One of two side plates of a robot's lift drive stands edge-on against an upright wall and holds a 47 x 12 mm ball bearing in its inner face, with up to 1.6 kN from the pulley shaft, and the ends of two 12 mm roller pins, with 1.3 kN each. From the shaft's axis, the wall lies 59 mm behind, with M6 screws at -17, 45 and 110 mm height and 6 mm dowels at 13 and 87 mm; the pins lie 49 mm behind, 70 mm above and below; and a 90 mm square motor passes through 205 mm above, adjustable 3 mm up and 14 mm down. Sheet covers meet the plate 55 mm in front, 45 mm below and 283 mm above the axis, held by an M4 screw in the top edge, 35 mm forward, and one in the rear edge, 272 mm up; 120 a year.

Bearing, pins and dowels must keep their places to each other, so one milled plate of 6061-T6 holds them all. It is 15 mm thick: the 12 mm bearing seat leaves a 3 mm lip round a 41 mm hole, and the edge has room for M6 threads and dowels.

The pins bear on 12 x 15 mm, so 1.3 kN presses with only 7 N/mm2. Behind them 4 mm of metal remains, but the belt pushes them forward, away from that side.

The motor passes through a window of 98 x 137 mm. This leaves 4 mm at each side and, with the motor at its highest, 7 mm above. The front post is then only 6 mm wide; it carries covers and no drive load.

The front edge ends 45 mm below the axis, where the cover closes. Only the rear part runs on, to 87 mm, to hold the lower pin.

CAD program (OpenSCAD, mm):

```openscad
// Motor cheek. The shaft's axis lies along x at y = -125, z = 25; y points back to the wall, z up, and the inner face is at x = -90.

$fn = 96;
eps = 0.01;

PITCH = [[3, 0.5], [4, 0.7], [5, 0.8], [6, 1.0], [8, 1.25], [10, 1.5], [12, 1.75], [16, 2.0]];
BEARING_6005 = [25, 47, 12];
SEAT_PRESS = 0.02;
ROLLER_R = 42;
WALL_FRONT = -66;
LIFT_BELT_Y = -34;
LIFT_AXIS_Y = -125;
LIFT_SHAFT_Z = 25;
LIFT_MOTOR_Z = 230;
CHEEK_X = -105;
SIDE_T = 15;
SIDE_FRONT = -180;
SIDE_BOTTOM = -20;
SIDE_TOP = 308;
LIFT_SPAN = 70;
BACK_SCREW_Z = 297;
SIDE_SCREW_ZS = [8, 70, 135];
SIDE_DOWEL_ZS = [38, 112];
COVER_SCREW_Y = -160;
ROLLER_Y = LIFT_BELT_Y - ROLLER_R;
LIFT_ROLLER_ZS = [for (s = [-1, 1]) LIFT_SHAFT_Z + s * LIFT_SPAN];

function unit(v) = v / norm(v);

// The points of an arc of radius r that rounds corner p between a and b.
function arc(a, p, b, r, steps = 24) =
    let (
        u = unit(a - p),
        v = unit(b - p),
        half = acos(u * v) / 2,
        centre = p + unit(u + v) * r / sin(half),
        start = p + u * r / tan(half) - centre,
        sweep = sign(cross(v, u)) * (180 - 2 * half)
    )
    [for (i = [0 : steps])
        let (t = sweep * i / steps)
        centre + [start.x * cos(t) - start.y * sin(t), start.x * sin(t) + start.y * cos(t)]];

function rounded(u0, u1, v0, v1, r) = [[u0, v0, r], [u1, v0, r], [u1, v1, r], [u0, v1, r]];

// An outline through corners [u, v] or [u, v, radius].
module outline(corners) {
    n = len(corners);
    points = [for (c = corners) [c[0], c[1]]];
    polygon([for (i = [0 : n - 1])
        each len(corners[i]) > 2
            ? arc(points[(i + n - 1) % n], points[i], points[(i + 1) % n], corners[i][2])
            : [points[i]]]);
}

// An outline in (y, z), extruded along x.
module prism(start, end, corners) {
    translate([start, 0, 0])
        rotate([90, 0, 90])
            linear_extrude(end - start)
                outline(corners);
}

module hole(d, depth) {
    translate([0, 0, -eps])
        cylinder(d = d, h = depth + eps);
}

// Blind threads; the tap drill goes three pitches deeper.
module tapped(m, depth) {
    pitch = lookup(m, PITCH);
    hole(m, depth);
    hole(m - pitch, depth + 3 * pitch);
}

// A bearing's or a spigot's seat, with a lead-in.
module seat(d, depth, press = SEAT_PRESS) {
    r = (d - press) / 2;
    rotate_extrude()
        polygon([[0, -eps], [r + 0.5 + eps, -eps], [r, 0.5], [r, depth], [0, depth]]);
}

// Holes H7 for dowels m6.
module reamed(d, depth) {
    seat(d, depth, 0);
}

// A side plate of the lift drive, with the seat of the pulley shaft's bearing in its inner face.
module drive_cheek(x) {
    difference() {
        prism(x, x + SIDE_T, [
            [SIDE_FRONT, SIDE_BOTTOM],
            [-104, SIDE_BOTTOM, 10],
            [-92, -62, 8],
            [WALL_FRONT, -62],
            [WALL_FRONT, SIDE_TOP],
            [SIDE_FRONT, SIDE_TOP]
        ]);

        translate([x + SIDE_T, LIFT_AXIS_Y, LIFT_SHAFT_Z])
            rotate([0, -90, 0]) {
                seat(BEARING_6005[1], BEARING_6005[2]);
                hole(41, SIDE_T + eps);
            }

        for (z = SIDE_DOWEL_ZS)
            translate([x + SIDE_T / 2, WALL_FRONT, z])
                rotate([90, 0, 0])
                    reamed(6, 16);

        for (z = SIDE_SCREW_ZS)
            translate([x + SIDE_T / 2, WALL_FRONT, z])
                rotate([90, 0, 0])
                    tapped(6, 14);

        translate([x + SIDE_T / 2, COVER_SCREW_Y, SIDE_TOP])
            rotate([180, 0, 0])
                tapped(4, 9);

        translate([x + SIDE_T / 2, WALL_FRONT, BACK_SCREW_Z])
            rotate([90, 0, 0])
                tapped(4, 9);
    }
}

difference() {
    drive_cheek(CHEEK_X);

    prism(CHEEK_X - eps, CHEEK_X + SIDE_T + eps,
        rounded(LIFT_AXIS_Y - 49, LIFT_AXIS_Y + 49, 148, LIFT_MOTOR_Z + 55, 7));

    for (z = LIFT_ROLLER_ZS)
        translate([CHEEK_X, ROLLER_Y, z])
            rotate([0, 90, 0])
                hole(12, SIDE_T + eps);
}
```
